An ironing board has a slotted steel deck under a 5 mm foam pad and a cotton cover. A second pad is needed between deck and foam.

- Keep the foam off the edges of the deck's steam slots, each 40 by 12 mm, and let steam through to them.
- Cover the whole deck, including its 3 mm edge radius.
- Fit inside the cover. The cover's outside is symmetric and made of tangent arcs, from the middle of the heel to the nose: radius 5,950 mm through 1.5°, 86 through 81°, 2,190 through 19.8°, 1,840 through 10°, 104 through 67.7°, closed by a straight of 31 mm across the nose. This gives 1,200 by 515 mm. The cloth is 0.4 mm thick, and from 0.4 mm above the deck it curves inward at 7 mm radius.
- Stand hot steam, condensation and hand pressure up to 300 N.
- 100,000 a year.

The pad must breathe, take heat and bridge slots 12 mm wide. Felt does all three: steam passes through its whole thickness, so it needs no holes. I make it 2 mm thick, and leave the cushioning to the foam above.

Its outline follows the cover's, 0.6 mm further in. The cloth takes 0.4 mm of that, and its inward curve takes up the other 0.2 mm by the pad's upper edge, so the pad reaches over the deck's rounded edge without pushing the cover out. Nothing has to locate it, because the cover holds it in.

A plain outline with square edges can be cut from the roll in one stroke of a steel-rule die. There are no notches or holes to line up, and since the shape is symmetric the pad can be laid either face up.

The model, in OpenSCAD:

```openscad
// Felt pad.

$fn = 96; // segments in each arc of the outline

TOP_ARCS = [[5950, 1.5], [86, 81], [2190, 19.8], [1840, 10], [104, 67.7]]; // radius and angle, from heel to nose
FELT_T = 2;
FELT_INSET = 0.6;

// Points of tangent arcs that continue from start, without start itself.
function arc_points(arcs, inset, start, heading = 0, i = 0) =
    i == len(arcs) ? [] :
    let (
        r = arcs[i][0] - inset,
        angle = arcs[i][1],
        center = start + r * [-sin(heading), cos(heading)],
        points = [
            for (k = [1 : $fn])
                let (a = heading + angle * k / $fn)
                center + r * [sin(a), -cos(a)]
        ]
    )
    concat(points, arc_points(arcs, inset, points[$fn - 1], heading + angle, i + 1));

// A closed outline that is symmetric about y: tangent arcs from the heel, joined by a line at the nose.
module outline(arcs, inset = 0) {
    heel = [0, inset];
    right = arc_points(arcs, inset, heel);
    left = [for (i = [len(right) - 1 : -1 : 0]) [-right[i][0], right[i][1]]];

    polygon(concat([heel], right, left));
}

linear_extrude(height = FELT_T)
    outline(TOP_ARCS, FELT_INSET);
```
